The moving plate of a motor's holding brake is still to be designed. With no current, springs press it on a friction disc; with current, a ring magnet draws it back 0.2 mm.

From the magnet's pole face come the gap, this plate and the disc, whose linings run from 56 to 80 mm diameter. The inner pole is 32 to 52 mm across, the outer 79 to 108. Six springs of 65 N push from the magnet's side, on a 90 mm circle at 30 degrees and every 60.

Three 8 mm posts stand on that circle at 60, 180 and 300 degrees. At 0, 120 and 240 lie the magnet's fixing screws, which a driver must reach past the plate. A 30 mm hub turns in the middle; the housing is 109 mm inside.

The plate must not turn: it takes half of 9.3 N m. 6,000 a year.

It closes a magnetic circuit and slides, so it is a flat ring of mild steel: blanked, then ground on both faces. Each face is held to ±0.01 mm, because any error goes straight into a 0.2 mm gap.

At 3.8 mm thick it gives the flux π × 52 × 3.8 = 621 mm² on its way between the poles. The outside is 103 mm, clear of the housing, and the 34 mm bore leaves 2 mm round the hub.

Six open notches, 8.3 mm wide, lie every 60 degrees. Three slide on the posts and stop the plate from turning: 4.65 / 0.045 = 103 N, shared by three. The other three let the driver through to the screws. The notches end 40.85 mm from the axis, outside the 40 mm edge of the disc, so the full lining stays in contact, and the springs press on whole metal between them.

The part in CadQuery (millimetres):

```python
"""Armature."""

import math
import cadquery as cq

BRAKE_PCD = 90
ARMATURE_T = 3.8
ARMATURE_BORE = 34
BRAKE_PLATE_D = 103
GUIDE_W = 8.3
bore = ARMATURE_BORE
notches = 6
thickness = ARMATURE_T

plate = (
    cq.Workplane("XY")
    .circle(BRAKE_PLATE_D / 2)
    .extrude(thickness)
)

slots = (
    cq.Workplane("XY")
    .polarArray(BRAKE_PCD / 2 + GUIDE_W, 0, 360, notches)
    .slot2D(3 * GUIDE_W, GUIDE_W)
    .extrude(thickness)
)

result = (
    plate.cut(slots)
    .edges("|Z")
    .filter(lambda e: abs(math.hypot(e.Center().x, e.Center().y) - BRAKE_PLATE_D / 2) < 1e-3)
    .fillet(2)
    .faces(">Z")
    .workplane(origin=(0, 0, 0))
    .hole(bore)
)
```
